- Hangs a robot's lower body shell on the frame and closes the shell's top.
- Datum: robot's centre, x to the left, y to the rear.
- Shell: inside 450 x 709 mm, corner radius 38.5 mm; the two are welded and painted together.
- Frame plate underneath: 346 x 608 mm, its front left and rear right corners cut back 48 mm, with M4 threads at (±163, ±120) and (0, ±295).
- Notches in that plate: for the socket, from x = 34 to 86 and from y = 266 out through the rear edge; for the tyres, which rise to 5 mm below the ledge at most, 14 mm deep in both sides, from y = -65 to 65.
- A waist wall, 350 x 612 mm inside, stands above and should hide the screws.
- Columns of 25 mm at (±133, ±260) pass through, as do motors and cables in the middle.
- Scanner heads of 47 mm rise through at (186.5, -317) and (-186.5, 317).
- A snap-in socket for 1.5 mm sheet, opening 40 x 16 mm, sits at (60, 281). Its plug goes in from above.
- Carries the shell, about 6 kg, and knocks against it.
- 150 a year, indoors.

The ledge is a flat ring: its outside meets the shell for welding, its inside rests on the frame plate. I cut it by laser from 1.5 mm DC01, the thickness that the socket's barbs need.

The opening is 308 x 570 mm. That leaves a band 19 mm wide on the frame plate between its notches, enough for the six screws, and hides them inside the waist wall. Their holes are 5.5 mm for M4, so the shell can be shifted about 0.7 mm to even its gaps before tightening.

Two corners of the opening are cut back like the frame plate's, so that the ledge still rests on it there. The scanners' 50 mm holes leave 1.5 mm all round. Those corners would foul two of the columns, so each gets a 30 mm hole that runs into the opening. The socket needs more depth than the band has; a 52 mm wide tongue reaches inward for it.

CAD program (OpenSCAD, mm):

```openscad
// Ledge.

$fn = 96;

WIDTH = 453; // outside of the shell, seen from above
LENGTH = 712;
CORNER = 40;
SKIN = 1.5; // sheet of the shell and of the ledge
CORE_W = 354;
CORE_L = 616;
CORE_CUT = 50;
SCANNER_AT = [186.5, -317];
SCANNER_CONE = [47, 35, 39]; // foot, tip, height over the ledge
OMNI_X = 133;
OMNI_Y = 260;
COLUMN_D = 25;
LEDGE_SCREWS = [for (s = [1, -1], p = [[163, -120], [163, 120], [0, 295]]) s * p];
SHELL_SOCKET_AT = [60, 281];
SHELL_HOLE = [40, 16];
SHELL_TONGUE = [52, 30];

SIDES = [0, 180]; // left and right: the same module, turned round

module rounded_rectangle(size, r) {
    offset(r = r)
        square([size[0] - 2 * r, size[1] - 2 * r], center = true);
}

// The shell's outline seen from above, so much further in.
module plan(inset = 0) {
    rounded_rectangle([WIDTH - 2 * inset, LENGTH - 2 * inset], CORNER - inset);
}

// The waist's outline, cut back at the front left and the rear right.
module waist(inset, radius) {
    x = CORE_W / 2 - inset;
    y = CORE_L / 2 - inset;
    cut = CORE_CUT - inset * (2 - sqrt(2));
    offset(r = radius)
        offset(delta = -radius)
            polygon([[-x, -y], [x - cut, -y], [x, cut - y], [x, y], [cut - x, y], [-x, y - cut]]);
}

module holes(spots, d) {
    for (p = spots)
        translate(p)
            circle(d = d);
}

linear_extrude(SKIN)
    difference() {
        union() {
            difference() {
                plan(SKIN);
                waist(23, 10);
            }
            translate(SHELL_SOCKET_AT)
                rounded_rectangle(SHELL_TONGUE, 5);
        }
        translate(SHELL_SOCKET_AT)
            rounded_rectangle(SHELL_HOLE, 1);
        for (side = SIDES)
            rotate(side) {
                holes([SCANNER_AT], SCANNER_CONE[0] + 3);
                holes([[OMNI_X, -OMNI_Y]], COLUMN_D + 5);
            }
        holes(LEDGE_SCREWS, 5.5);
    }
```
